On the turning table of a wafer grinder, upright vanes keep the spray of one station off the next. Three are needed for each table, 90 a year; this brief is for one.

Heights are from the table's top, radii from its axis. The top is flat out to radius 376. In the middle stands a stainless hexagon hub, 38.1 mm across flats and 84 high, with a vane on every second flat. On the hub sits a screw head, 24 mm in diameter and 16 high. The chucks are 244 mm in diameter, on radius 210, 60° to either side of the vane, and their tops are at 95. When the table rests, a fixed rubber lip hangs over the vane at 101.3, from radius 12 to 372. Lifted gauge tips pass at 104.5. The table turns at 90° a second, and gritty water strikes the vane from both sides.

A flat blade is all this takes: laser cut from 3 mm 304, welded to the hub and passivated with it. It has no bends to hold slurry.

The height is the tight dimension. At 101 mm the vane stands 6 mm above the chucks, passes 0.3 mm under the rubber lip and 3.5 mm under the lifted gauge tips. Its foot lies along the table, so little water creeps beneath.

It reaches out to radius 372, as far as the lip does, and ends 4 mm inside the edge of the table's flat. The nearest chuck is 210 x sin 60° - 122 - 1.5 = 58 mm away.

The inner edge stands against the hub's flat at 19 mm from the axis and is welded over the hub's 84 mm height. Above the hub a nose runs on inward to 13.5 mm. It closes most of the gap over the hub, yet clears the screw head by 1.5 mm.

The model, in build123d:

```python
"""Splash vane, drawn lying flat: x is the radius from the table's axis, y the height above the table's top, and z runs through the sheet, from its middle."""

from build123d import *

WALL = 3.04
VANE_R, VANE_H, VANE_EYE, VANE_HUB, VANE_HUB_H = 372, 101, 13.5, 38.1, 84  # the vanes stand 6 above the chucks, and pass under the lifted probes


def prism(points, z0, z1, plane=Plane.XY, mode=Mode.ADD):
    with BuildSketch(plane.offset(z0)) as outline:
        Polygon(*points, align=None)
    extrude(outline.sketch, z1 - z0, dir=plane.z_dir, mode=mode)


root = VANE_HUB / 2
with BuildPart() as vane:  # between two chucks; at rest it stands under a wiper, and the two part the stations
    prism([(root, 0), (VANE_R, 0), (VANE_R, VANE_H), (VANE_EYE, VANE_H), (VANE_EYE, VANE_HUB_H), (root, VANE_HUB_H)], -WALL / 2, WALL / 2)

result = vane.part
```
